- Last gear of the right mop drive in a floor robot. Turning forward (anticlockwise from above) it drives the mop spindle; turning back it must raise the spindle by 10 mm.
- Datum: mop axis, z from the floor.
- Spindle: 10 mm, through the middle. A 2 mm steel cross pin at z 46, with the mop down, stands out to radius 7.1 on one side.
- A shaft seal holds the spindle back with 30 N mm. A spring presses it down, with 4 N when raised.
- Pinion: module 0.6, 11 teeth, shifted out by 0.3, 23.1 mm away, z 30.2 to 34.2.
- Two bearings, 15 x 24 x 5: z 25 to 30 and 37.2 to 42.2. Above them an 18.2 mm bore surrounds the sleeve.
- Torque 0.2 N m, peak 0.4. Greased.
- 30,000 a year; moulds without unscrewing cores.

Lifting by reversal works only if climbing takes less torque than the seal's drag. I spread the 10 mm over 300 degrees, 1.9 mm per radian: 4 N x 1.9 = 7.6 N mm, about 12 with greased friction, against 30.

Acetal suits both teeth and ramp, and one moulding does both. The ramp is cut from the top edge down and stays open above, so the mould pulls straight off it. The cut goes 11.5 degrees past each end, measured at the bore, to make room for the pin's own radius. What remains is an upright block that drives the pin forward. Its driving face is parallel to the pin, 1.05 mm from the pin's middle line with the mop down. A radial face would miss the pin's line, for the pin's flank runs parallel to a radius, 1 mm off it. They would meet at 11 degrees, so the pin would touch only the face's inner edge, 5.2 mm out along the pin, and stand 0.4 mm clear at its tip. At the peak that edge would take 400 / 5.2 = 77 N at a point, and be crushed. The parallel face takes 400 / 6.2 = 65 N at the peak, or 18 MPa over the pin's projected area. The round pin will touch it in a line, so it will bed in there; wear is to be tested.

The distance to the pinion fixes 66 teeth; they are 3.4 mm wide. Bearing seats of 15.02 mm lie on both sides of the gear, against a thicker middle. The bore is 10.2 mm at its narrowest and opens toward both ends, where two core pins leave it.

The model, in build123d:

```python
"""Right mop sleeve. Gear and lifting cam: forward, the upright face drives the spindle's pin; in reverse the drag of the sprung shaft seal on its steel track (30 N mm) holds the spindle, and the pin climbs the greased ramp (12 N mm)."""

import math
from build123d import *

DRAFT = 0.55  # prism's default on faces deeper than 3; each call below gives its own draft instead
MOP_LIFT = 10
MOP_STAGES = ((0.5, 11, 54), (0.6, 11, 66))
MOP_PIN_Z = 46
RAMP_ANGLE = 300
CUT = Mode.SUBTRACT
FRONT = Plane.XZ  # its z is -y
tan = lambda degrees: math.tan(math.radians(degrees))


def polar(radius, angle, about=(0, 0)):
    return (about[0] + radius * math.cos(math.radians(angle)), about[1] + radius * math.sin(math.radians(angle)))


def facing_up(face):
    return face if face.normal_at().Z > 0 else -face


def poly(*corners):
    """An outline through corners (x, y) or (x, y, radius)."""
    face = facing_up(Face(Wire.make_polygon([c[:2] for c in corners])))
    for x, y, radius in (c for c in corners if len(c) > 2 and c[2]):
        face = face.fillet_2d(radius, [min(face.vertices(), key=lambda v: math.hypot(v.X - x, v.Y - y))])
    return face


def rect(x0, x1, y0, y1, radius=0):
    x0, x1 = sorted((x0, x1))
    return poly((x0, y0, radius), (x1, y0, radius), (x1, y1, radius), (x0, y1, radius))


def disc(diameter, at=(0, 0)):
    return Face(Wire.make_circle(diameter / 2, Plane((*at, 0))))


def ring(outer, inner, at=(0, 0)):
    return disc(outer, at) - disc(inner, at)


def path(*points):
    """A closed outline of lines; a point in a list of its own is the middle of an arc."""
    edges, start, via = [], points[0], None
    for point in (*points[1:], points[0]):
        if isinstance(point, list):
            via = point[0]
            continue
        edges.append(Edge.make_three_point_arc(start, via, point) if via else Edge.make_line(start, point))
        start, via = point, None
    return facing_up(Face(Wire(edges)))


def gear(module, teeth, mate):
    """Involute teeth of 20 degrees, one on +x. A pinion is shifted out by 0.3 and its wheel in; backlash 0.2 x module a pair."""
    shift, pitch = 0.3 if teeth < mate else -0.3, module * teeth / 2
    base, root, tip = pitch * math.cos(math.radians(20)), pitch + module * (shift - 1.2), pitch + module * (shift + 0.9)
    involute = lambda r: math.tan(math.acos(min(base / r, 1))) - math.acos(min(base / r, 1))
    half = lambda r: math.degrees((math.pi / 2 + 2 * shift * tan(20) - 0.1) / teeth + involute(pitch) - involute(r))
    waist, points = (max(root, base) + tip) / 2, []
    for k in range(teeth):
        at = 360 * k / teeth
        points += [polar(root, at - half(root)), [polar(waist, at - half(waist))], polar(tip, at - half(tip)),
                   polar(tip, at + half(tip)), [polar(waist, at + half(waist))], polar(root, at + half(root))]
    return path(*points)


def prism(outlines, start, end, draft=None, on=Plane.XY):
    """The outlines, drawn at start and extruded to end, narrowing by the draft."""
    draft = DRAFT * (abs(end - start) > 3) if draft is None else draft
    solids = []
    for face in (f for outline in (outlines if isinstance(outlines, list) else [outlines]) for f in outline.faces()):
        solid = Solid.extrude(Pos(0, 0, start) * facing_up(face), (0, 0, end - start))
        if draft:
            solid = solid.draft([f for f in solid.faces() if abs(f.normal_at().Z) < 0.01], Plane((0, 0, start), z_dir=(0, 0, end - start)), draft)
        solids.append(on.location * solid)
    return solids[0] if len(solids) == 1 else Compound(solids)


def spun(points, at=(0, 0), on=Plane.XY):
    """A section of (radius, z) corners, revolved."""
    return on.location * Pos(*at) * Solid.revolve(FRONT.location * poly(*points), 360, Axis.Z)


def pad(outlines, start, end, draft=None, on=Plane.XY):
    add(prism(outlines, start, end, draft, on).solids())


def pocket(outlines, start, end, draft=None, on=Plane.XY):
    add(prism(outlines, start, end, draft, on).solids(), mode=CUT)


def remove(*shapes):
    add([solid for shape in shapes for solid in shape.solids()], mode=CUT)


def handed(shape, side, about=Plane.XY):
    """The piece itself for the right side, its mirror image for the left."""
    if side > 0:
        return shape
    with BuildPart() as other:
        add(mirror(shape, about, mode=Mode.PRIVATE))
    return other.part


side = 1

module, pinion, teeth = MOP_STAGES[1]
with BuildPart() as sleeve:
    low, top = MOP_PIN_Z - 1.2, MOP_PIN_Z + MOP_LIFT + 3
    pad(gear(module, teeth, pinion), 30.6, 34, 0)
    pocket(ring(33, 16), 30.6, 31.8, 3)
    add(spun([(0, 25), (7.4, 25), (7.51, 27.4), (7.51, 30), (8.5, 30), (8.7, 33.5), (8.5, 37.2), (7.51, 37.2), (7.51, 39.6), (7.42, 40.6), (7.12, top), (0, top)]))
    pocket(disc(10.2), 33.5, 24, -0.7)
    pocket(disc(10.2), 33.5, top + 1, -0.8)
    rise, spare = MOP_LIFT / RAMP_ANGLE, 11.5
    stations = [-spare + k * (RAMP_ANGLE + 2 * spare) / 24 for k in range(25)]
    section = lambda a: Rot(0, 0, a) * Pos(0, 0, low + a * rise) * Rot(1 - 2 * a / RAMP_ANGLE, 0, 0) * FRONT.location * rect(4.5, 8.5, 0, top + 1 - low - a * rise)
    driver = Pos(0, -1.02) * Rot(0, 0, spare) * section(-spare)  # the driving face: parallel to the pin and, with its draft, 1.05 from the pin's middle line
    remove(Solid.make_loft([driver.outer_wire()] + [section(a).outer_wire() for a in stations[1:]]))

result = handed(sleeve.part, side, Plane.XZ)
```
